First-stage wheel of a servo gearbox, driven by a pinion on the motor's shaft. Measures in mm along the wheel's shaft, from the bearing ring that the wheel rests against.

- Pinion: 13 teeth, normal module 1, pressure angle 20 degrees, right-hand helix of 15.1 degrees, profile shift +0.4, teeth from 6 to 17. Parallel axes 29 apart.
- The pinion slides into mesh from the far side once the wheel is fitted.
- Shaft: 12 seat with a press fit of 0.03, key 4 x 4 x 12 centred at 7 and sunk 2.5.
- A 0.5 shim, 18 across, and a 1 mm circlip hold the wheel; the circlip starts at 14.
- Walls at 4.5, outside a 35 bore, and at 17.5.
- Peak torque 14 N m, either way; 1,224 rpm, splashed with oil.
- Backlash 0.14 for the pair.
- 6,000 a year.

Centre distance and helix give the teeth: 2 x 29 x cos 15.1 - 13 = 43. With a left-hand helix and a shift of -0.4 the pair fits its 29 mm exactly. I turn the blank from 16MnCr5, broach the keyway, hob and case-harden the teeth, smooth them in a vibrator and grind the bore.

The toothed rim runs from 6 to 16 mm, which leaves 1.5 mm to each wall. A slimmer hub, 21 mm across, reaches through the bore to the bearing. On the far side a 24 mm recess takes the shim and circlip, so they need no length of their own. The tooth ends there are chamfered by 0.8 mm, since the pinion arrives from that side.

At the peak the key alone would see 2,330 N on 12 mm2, about 190 MPa, so the press fit has to share. The bore's first 6.5 mm is 12.1 wide, and the key finds its keyway before the press starts.

The part in CadQuery (millimetres):

```python
"""Helical wheel."""

import math
import cadquery as cq

LEAD_IN, KEYWAY_CORNER = 0.5, 0.5
PRESSURE_ANGLE = 20
PINION_BACK = 77.5
MOTOR_X = 29      # centre distance
HELICAL_MODULE, PINION_TEETH, WHEEL_TEETH, HELICAL_SHIFT, HELICAL_BACKLASH = 1, 13, 43, 0.4, 0.07
HELIX = math.degrees(math.acos(HELICAL_MODULE * (PINION_TEETH + WHEEL_TEETH) / (2 * MOTOR_X)))
HELICAL_Y = 83.5
WHEEL_FACE = 10
TOOTH_LEAD = 0.8
HELICAL_SEAT, HELICAL_HUB_D, HELICAL_HUB_LENGTH, HELICAL_RECESS_D = 12, 21, 13.5, 24
HELICAL_KEY = (4, 12, 2.5)      # DIN 6885 A
HELICAL_PILOT = (12.1, 6.5)      # the hub's bore begins wide, so that the key is 1.5 in its keyway before the press bites


def polar(radius, angle):
    return radius * math.cos(math.radians(angle)), radius * math.sin(math.radians(angle))


def tan(angle):
    return math.tan(math.radians(angle))


def hub_keyway_top(key, shaft):
    return shaft / 2 - key[2] + key[0] + 0.3


def hub_keyway(key, shaft, length):
    top = hub_keyway_top(key, shaft)
    return cq.Workplane("XY").box(top, key[0], 2 * length).edges("|Z").fillet(KEYWAY_CORNER).translate((top / 2, 0, 0))


def helical_tip(teeth, shift):
    return HELICAL_MODULE * (teeth / math.cos(math.radians(HELIX)) / 2 + 1 + shift)


def helical_teeth(teeth, shift, hand, width):
    """A toothed cylinder on z = 0, with involute flanks; there a tooth points along +x."""
    slant = math.cos(math.radians(HELIX))
    pitch, tip = HELICAL_MODULE * teeth / slant / 2, helical_tip(teeth, shift)
    pressure = math.atan(tan(PRESSURE_ANGLE) / slant)
    base, root = pitch * math.cos(pressure), tip - 2.25 * HELICAL_MODULE
    involute = lambda angle: math.tan(angle) - angle
    at_pitch = (math.pi / 2 + 2 * shift * tan(PRESSURE_ANGLE)) / teeth - HELICAL_BACKLASH / (2 * pitch)
    half = lambda r: math.degrees(at_pitch + involute(pressure) - involute(math.acos(min(base / r, 1))))
    radii = [root + (tip - root) * k / 5 for k in range(6)]
    profile = cq.Workplane("XY").moveTo(*polar(root, -half(root)))
    for middle in (360 * k / teeth for k in range(teeth)):
        profile = (
            profile
            .spline([polar(r, middle - half(r)) for r in radii[1:]], includeCurrent=True)
            .threePointArc(polar(tip, middle), polar(tip, middle + half(tip)))
            .spline([polar(r, middle + half(r)) for r in radii[-2::-1]], includeCurrent=True)
            .threePointArc(polar(root, middle + 180 / teeth), polar(root, middle + 360 / teeth - half(root)))
        )
    return profile.close().twistExtrude(width, hand * math.degrees(width * tan(HELIX) / pitch))


def tooth_lead(tip, z, way):
    """What the chamfer takes off the teeth at the end face z, which looks along way."""
    return (
        cq.Workplane("XZ")
        .polyline([(tip - TOOTH_LEAD - 1, z + way), (tip + 1, z + way), (tip + 1, z - way * (TOOTH_LEAD + 1))])
        .close()
        .revolve(360, (0, 0, 0), (0, 1, 0))
    )


def helical_wheel_profile(rim):
    """z = 0 at the front of the teeth; the hub reaches forward to the bearing."""
    bore, pilot, hub, recess = HELICAL_SEAT / 2, HELICAL_PILOT[0] / 2, HELICAL_HUB_D / 2, HELICAL_RECESS_D / 2
    front = PINION_BACK - HELICAL_Y
    step, back = front + HELICAL_PILOT[1], front + HELICAL_HUB_LENGTH
    corner = 0.5
    return (
        cq.Workplane("XZ")
        .moveTo(pilot + LEAD_IN, front)
        .lineTo(hub - 0.3, front)
        .lineTo(hub, front + 0.3)
        .lineTo(hub, -corner)
        .tangentArcPoint((hub + corner, 0), relative=False)
        .lineTo(rim, 0)
        .lineTo(rim, WHEEL_FACE)
        .lineTo(recess, WHEEL_FACE)
        .lineTo(recess, back + corner)
        .tangentArcPoint((recess - corner, back), relative=False)
        .lineTo(bore, back)
        .lineTo(bore, step + 0.2)
        .lineTo(pilot, step)
        .lineTo(pilot, front + LEAD_IN)
        .close()
    )


rim = HELICAL_RECESS_D / 2 + 2
wheel = (
    helical_teeth(WHEEL_TEETH, -HELICAL_SHIFT, -1, WHEEL_FACE)
    .cut(tooth_lead(helical_tip(WHEEL_TEETH, -HELICAL_SHIFT), WHEEL_FACE, 1))
    .cut(cq.Workplane("XY").circle(rim - 1).extrude(WHEEL_FACE))
    .union(helical_wheel_profile(rim).revolve(360, (0, 0, 0), (0, 1, 0)))
    .cut(hub_keyway(HELICAL_KEY, HELICAL_SEAT, HELICAL_HUB_LENGTH))
)

result = wheel
```
